At switch-on a robot joint must know which turn its motor is on, and one motor turn is 3.6° of the joint. An absolute sensor 18 mm from the joint's axis is to be driven three turns for one by the cable tube on that axis, which is Ø21.8 with two flats 20.8 mm apart over its last 3.5 mm; design the wheel on the tube, and the sensor's pinion will be cut to match. The load is only the sensor's own friction, the place is dry but can't be greased, and 1,500 are needed a year.

A ratio of 3:1 at 18 mm fixes the pitch diameters at 27 and 9 mm. The tube already takes 21.8 mm of the wheel, so the teeth must be shallow. Module 0.5 gives 54 teeth and leaves 1.95 mm between tooth root and bore; module 1 would leave 1.3 mm.

Acetal runs dry, and at this load it needs no more strength. The blank is turned, its bore is broached to shape and the teeth are hobbed.

The teeth are thinned by 0.08 mm so that the pair can't bind. With the same on the pinion, the play is 0.16 mm at a radius of 13.5 mm, or 0.7°, well inside the 3.6° that must be told apart.

The bore copies the tube's two flats with 0.02 mm across them, so the wheel pushes on by hand and can rock by only 0.18° either way. With the teeth's 0.7° that makes 1.0° of play, still well inside the 3.6°. It is 3.5 mm wide, the length of the flats.

CAD program (build123d, mm):

```python
"""Large sensor wheel. A push fit on the cable tube's flats."""

from math import acos, cos, degrees, radians, sin, tan
from types import SimpleNamespace
from build123d import *

FIT = 0.02
TUBE_FOOT = 1.5
PILLAR_R = 35.5
PILLAR_ANGLES = (42, 126, 234, 318)
LARGE = SimpleNamespace(
    name="Large", r=60, swell=1.5, wall=4, blend=65, branch=71, mount=-78, lip=3, gap=9.2,
    seat_r=61, room_r=57, rim_low=50, rim=57, rim_top=68, rim_r=63.5, top=90, top_r=57.5, cap_wall=2.5, stack_turn=0,
    cap_screw=3, cap_circle=51.5, cap_angles=(42, 146, 214, 318), cap_pillars=(70, 65, 65, 70),
    pilot=2.5, pilot_r=56, ring_bore=38, ring_circle=44.5, ring_screw=5, ring_length=14, plug_length=30, flange=11,
    ring_seal=52.6, flange_bore=39.5, core_floor=-25, tube_wall=3, output_screws=16, tube_screws=16, far_turn=0,
    plate_r=51, radial_length=12, spline_z=-65, boss_z=-81,
    size=25, screw=4, gear_r=55, gear_length=34, race=24, race_r=44, gear_circle=51, gear_screw_length=35,
    spline_r=42.5, spline=10, spline_circle=38.5, output_length=25, flex_r=31.3, seal_r=(33.6, 46.6),
    bearing="6807", shaft_r=17.5, bearing_r=23.5, wave_bore=14.5, back_plate=4, tube_r=11, tube_bore=9.5,
    stator_r=42.5, rotor_r=25.5, stack=22, end_turns=6, motor_wall=47, deck=17.2,
    preload=30, slip_spring=83, slip_strip=0.53, plug_way=8, steady_rise=8, bundle_r=2.6,
    rated=130, peak=157, speed=180)
SMALL = SimpleNamespace(
    name="Small", r=43, swell=1.2, wall=3.1, blend=52, branch=62.5, mount=-69, lip=2.5, gap=7,
    seat_r=43.5, room_r=40, rim_low=28, rim=32, rim_top=40, rim_r=46, top=62, top_r=41, cap_wall=2, stack_turn=11,
    cap_screw=2.5, cap_circle=PILLAR_R, cap_angles=PILLAR_ANGLES, cap_pillars=(22, 18, 18, 22),
    pilot=2, pilot_r=39, ring_bore=26, ring_circle=31, ring_screw=4, ring_length=12, plug_length=25, flange=9.5,
    ring_seal=36.1, flange_bore=27, core_floor=-41, tube_wall=2.3, output_screws=8, tube_screws=16, far_turn=180,
    plate_r=36, radial_length=10, spline_z=-58.5, boss_z=-72.5,
    size=17, screw=3, gear_r=40, gear_length=26.5, race=19, race_r=31.5, gear_circle=37, gear_screw_length=30,
    spline_r=30, spline=7.5, spline_circle=27, output_length=20, flex_r=21.6, seal_r=(23.6, 33.1),
    bearing="6805", shaft_r=12.5, bearing_r=18.5, wave_bore=10, back_plate=3, tube_r=8.5, tube_bore=7,
    stator_r=32.5, rotor_r=19.2, stack=12, end_turns=5, motor_wall=35.5, deck=2.2,
    preload=20, slip_spring=20, slip_strip=0.33, plug_way=6, steady_rise=0, bundle_r=1.9,
    rated=39, peak=54, speed=225)
BEARING_WIDTH = 7
SNAP = 1.5
END_FLOAT = 0.05
for S in (LARGE, SMALL):
    S.floor = S.mount + S.lip  # the output plate's seat in the seam ring
    S.front = S.floor + S.gap  # the housing's output end
    S.radial_z = S.floor + S.gap / 2
    S.collar_r = S.gear_r - 0.4
    S.tube_end = S.mount + TUBE_FOOT
    S.gear_back = S.spline_z + S.gear_length
    S.gear_seat = S.gear_back + S.back_plate
    S.bearing_z = (S.spline_z - 0.5 - BEARING_WIDTH, S.gear_back + 1 - BEARING_WIDTH)
    S.snap_z = S.bearing_z[1] - SNAP - END_FLOAT
    S.stack_z = S.gear_seat + 0.5 + S.end_turns
    S.motor_back = S.stack_z + S.stack + S.end_turns
    S.plug = S.plug_length - S.ring_length
WHEEL_FLAT = 0.6
MODULE = 0.5
WHEEL_TEETH = 54
GEAR_WIDTH = 3.5
BACKLASH = 0.08


def polar(r, angle):
    return r * cos(radians(angle)), r * sin(radians(angle))


def gear_outline(teeth):
    """Involute teeth of 20 degrees, the first on +x."""
    pitch, edges = MODULE * teeth / 2, []
    base, root, tip = pitch * cos(radians(20)), pitch - 1.25 * MODULE, pitch + MODULE
    involute = lambda r: degrees(tan(acos(base / r)) - acos(base / r))
    half = lambda r: degrees((1.5708 * MODULE - BACKLASH) / 2 / pitch) + involute(pitch) - involute(max(r, base))
    start = max(base, root)
    for k in range(teeth):
        at = lambda r, side, k=k: polar(r, 360 * k / teeth + side * half(r))
        edges += [Edge.make_three_point_arc(at(start, side), at(pitch, side), at(tip, side)) for side in (-1, 1)]
        edges += [Edge.make_line(at(root, side), at(start, side)) for side in (-1, 1) if start > root]
        edges += [Edge.make_line(at(tip, -1), at(tip, 1)), Edge.make_line(at(root, 1), at(root, -1, k + 1))]
    return Face(Wire(edges))


L = LARGE
S = L

with BuildPart() as wheel:
    extrude(gear_outline(WHEEL_TEETH), GEAR_WIDTH, dir=(0, 0, 1))
    with BuildSketch():
        Circle(S.tube_r - 0.1 + FIT)
        Rectangle(2 * (S.tube_r - WHEEL_FLAT) + FIT, 3 * S.tube_r, mode=Mode.INTERSECT)
    extrude(amount=GEAR_WIDTH, mode=Mode.SUBTRACT)

result = wheel.part
```
